This screw sets the opening of locking C-clamp pliers and takes the thrust of their toggle link. All positions are measured forward from the rear face of its nut.

1. The nut is M10 × 1.5, right-handed, 17 mm long, tapped 0.1 mm oversize.
2. The screw's front end must travel from 17 mm to 54 mm.
3. A hardened link heel, 6 mm wide, rocks on that end and presses it with 7.9 kN, 20,000 times.
4. Ahead of the nut the screw runs in a 14.5 mm bore.
5. Bare fingers turn it from behind, often oily, with the clamp unlocked. Behind the nut it must stay under 20 mm across.
6. It lives in grinding dust and must resist rust; any coating has to leave the thread free.
7. 100,000 a year.

The heel decides the material: the end has to be hard, so I use 23MnB4, which heads cold and then hardens. The end is flat and 8 mm across, wider than the heel.

The shank is 56.5 mm long under the knob. With the end at 54 mm, that leaves 2.5 mm or so behind the nut, room for the thread's 2.25 mm run-out. On M10's 58 mm² stress area the thrust gives 7,900 / 58 = 136 MPa.

The knob is 18 mm across and 9 mm high, with a diamond knurl for oily fingers. It takes π/4 × 18² × 9 / 62.6 = 37 mm of the 8.9 mm wire, about four diameters, too much for one blow. So it is gathered through a cone first, then finished. A 0.6 mm radius eases the corner under it.

Thread and knurl are rolled, which wastes nothing at this volume. The thread is rolled on a shank 0.1 mm under the usual pitch diameter, to leave room for the nickel.

The part in CadQuery (millimetres):

```python
"""Adjusting screw. Along Z, with its flat end at the origin and +Z forward.
KNOB_Y and END_Y are measured forward from the pliers' jaw pivot, where the nut's rear face is at -131."""

import math

import cadquery as cq

THREAD_D, PITCH = 10, 1.5
KNOB_D, KNOB_H, KNOB_R, KNOB_Y, KNOB_FILLET = 18, 9, 1, -142, 0.6
KNURL_TEETH, KNURL_ROWS, KNURL_DEPTH = 30, 6, 0.35
ALLOWANCE = 0.1  # under the basic pitch diameter, so that the plated thread stays within 6g
SHANK_D, RUN_OUT = THREAD_D - 0.65 * PITCH - ALLOWANCE, 1.5 * PITCH  # the thread is rolled on this shank
END_Y, END_D, END_CHAMFER = -85.55, 8, 0.8  # the flat end
UNDER_KNOB = KNOB_Y - END_Y
THREAD_FROM, THREAD_TO = -END_CHAMFER, UNDER_KNOB + RUN_OUT
KNURL_FROM, KNURL_TO = UNDER_KNOB - KNOB_H + KNOB_R, UNDER_KNOB - KNOB_R


def polar(length, angle):
    return cq.Vector(length * math.cos(math.radians(angle)), length * math.sin(math.radians(angle)), 0)


def knurl():
    """Rows of teeth, each row turned by half a tooth: a diamond knurl."""
    rows = []
    for row in range(KNURL_ROWS + 1):
        z = KNURL_FROM + (KNURL_TO - KNURL_FROM) * row / KNURL_ROWS
        points = [
            polar(KNOB_D / 2 - 0.01 - KNURL_DEPTH * ((k + row) % 2), 180 * k / KNURL_TEETH) + cq.Vector(0, 0, z)
            for k in range(2 * KNURL_TEETH)
        ]
        rows.append(cq.Wire.makePolygon(points, close=True))
    return cq.Solid.makeLoft(rows, True)


rolled = True

screw = (
    cq.Workplane("XZ")
    .moveTo(0, 0)
    .lineTo(END_D / 2, 0)
    .lineTo(SHANK_D / 2, THREAD_FROM)
    .lineTo(SHANK_D / 2, UNDER_KNOB + KNOB_FILLET)
    .tangentArcPoint((KNOB_FILLET, -KNOB_FILLET))
    .lineTo(KNOB_D / 2 - KNOB_R, UNDER_KNOB)
    .tangentArcPoint((KNOB_R, -KNOB_R))
    .lineTo(KNOB_D / 2, UNDER_KNOB - KNOB_H + KNOB_R)
    .tangentArcPoint((-KNOB_R, -KNOB_R))
    .lineTo(0, UNDER_KNOB - KNOB_H)
    .close()
    .revolve(360, (0, 0, 0), (0, 1, 0))
)

if rolled:
    thread = cq.Workplane("XY", origin=(0, 0, THREAD_TO)).circle(THREAD_D / 2).extrude(THREAD_FROM - THREAD_TO)
    band = cq.Workplane("XY", origin=(0, 0, KNURL_FROM)).circle(KNOB_D).extrude(KNURL_TO - KNURL_FROM)
    screw = screw.union(thread).cut(band).union(cq.Workplane(obj=knurl()))

result = screw
```
